A thin lid closes the end of a robot's shoulder joint over a foam gasket. This part clamps the lid's edge and is the bright accent that customers see.

- The joint's casting is 145 mm in diameter and has six M2.5 threads, evenly spaced on a 134 mm circle.
- The lid's rim is 1.5 mm thick. Inside it, a raised crown 122.6 mm in diameter stands 3.5 mm above the rim; nothing should stand above the crown.
- The lid must press evenly between screws, which are 70 mm apart round the circle.
- People work beside the arm, so no screw head or sharp corner may stand out.
- It is removed at every service, in workshops with coolant mist.
- Quantity: 200 a year.

Spreading the clamp over 70 mm between screws takes height, so the ring uses all 3.5 mm up to the crown. Its top then lies level with the crown. The 123 mm bore clears it by 0.2 mm all round and also centres the ring.

The ring is turned from 6061-T6 and painted. At 145 mm outside it lines up with the casting, and a 1 mm bevel takes off the outer corner.

Six counterbores, 5.3 mm wide and 2.5 mm deep, sink the M2.5 cap heads flush. They leave 1 mm of metal under each head, enough for such small screws on a backed rim. Between bore and outside the ring is 11 mm wide, which leaves 2.85 mm of metal inside each counterbore and 1.85 mm up to the bevel.

The part in OpenSCAD (millimetres):

```openscad
// Shoulder lid ring.

$fn = 96;

RING_T = 3.5;
RING_SINK = 2.5;

od = 145;
ring_w = 11;
lid_n = 6;
lid_pcd = od - ring_w;
ring_id = od - 2 * ring_w;

PASS = 2.9;      // clearance holes
CAP_HEAD = 4.5;
edge = 0.3;
eps = 0.01;

// Half section of the ring; each outside square corner gets a lead-in.
module section() {
    polygon([
        [ring_id / 2 + edge, 0],
        [od / 2 - edge, 0],
        [od / 2, edge],
        [od / 2, RING_T - 1],
        [od / 2 - 1, RING_T],
        [ring_id / 2 + edge, RING_T],
        [ring_id / 2, RING_T - edge],
        [ring_id / 2, edge]
    ]);
}

module counterbore(sink, depth) {
    translate([0, 0, -depth - eps])
        cylinder(d = PASS, h = depth + 2 * eps);
    translate([0, 0, -sink])
        cylinder(d = CAP_HEAD + 0.8, h = sink + eps);
}

module lid_screws(z) {
    for (k = [0 : lid_n - 1])
        rotate([0, 0, (180 + 360 * k) / lid_n])
            translate([lid_pcd / 2, 0, z])
                children();
}

difference() {
    rotate_extrude($fn = 360) section();
    lid_screws(RING_T) counterbore(RING_SINK, RING_T);
}
```
